- Job: holds the two body plates of a multicopter parallel, 45 mm apart between their inner faces.
- Plates: 2 mm below and 1.5 mm above, both 7075, each with a 3.4 mm hole on the part's axis.
- Fixing: an M3 x 8 button screw through each plate, tightened to about 1.5 kN.
- Some of these parts stand inside plastic sleeves with a 6.8 mm bore.
- Outdoors, in rain and vibration.
- 3,360 a year.

At 3,360 a year this should be a plain bar part: drawn 6061-T6, turned to length and tapped at both ends, then anodised against rain.

The length is 45 mm, set by the plates. A diameter of 6 mm passes the 6.8 mm sleeve with 0.4 mm all round. Around the M3 thread it leaves 21 mm² of metal, so 1.5 kN of screw force gives about 71 MPa.

The screws reach 6 mm in through the lower plate and 6.5 mm through the upper. The thread is 8 mm deep, so neither screw bottoms before it clamps. The drilled holes end about 9.3 mm in, and the middle stays solid. A 0.3 mm chamfer at each end removes the burr that would hold a plate off its seat.

CAD program (build123d, mm):

```python
"""Spacer."""

import math
from build123d import *

PITCH = {2.5: 0.45, 3: 0.5, 4: 0.7, 5: 0.8, 6: 1, 10: 1}
GAP = 45
SPACER_D, SPACER_THREAD = 6, 8
LOW = (Align.CENTER, Align.CENTER, Align.MIN)
FLIP = Rot(180, 0, 0)


def tan(angle):
    return math.tan(math.radians(angle))


def outline(points, radii=0):
    """A polygon; radii is one radius for all its corners, or one for each."""
    radii = radii if isinstance(radii, (list, tuple)) else [radii] * len(points)
    with BuildSketch() as sketch:
        Polygon(*points, align=None)
        for (x, y), radius in zip(points, radii):
            if radius:
                fillet(sketch.vertices().sort_by_distance((x, y, 0))[0], radius)
    face = sketch.sketch.face()
    return face if face.normal_at().Z > 0 else -face


def spun(points, radii=0):
    """A round solid from its (radius, z) profile."""
    with BuildPart() as part:
        revolve(Plane.XZ * outline(points, radii), Axis.Z)
    return part.part


def blind_thread(d, depth):
    """The room of a tapped hole below z = 0: thread, 1.5 pitches of tap drill, and its point."""
    r, drilled = (d - PITCH[d]) / 2, depth + 1.5 * PITCH[d] + 0.1
    return spun([(0, 0), (d / 2, 0), (d / 2, -depth), (r, -depth), (r, -drilled), (0, -drilled - r * tan(20))])


with BuildPart() as spacer:
    Cylinder(SPACER_D / 2, GAP, align=LOW)
    chamfer(spacer.edges().filter_by(GeomType.CIRCLE), 0.3)
    with Locations(FLIP, Pos(0, 0, GAP)):
        add(blind_thread(3, SPACER_THREAD), mode=Mode.SUBTRACT)

result = spacer.part
```
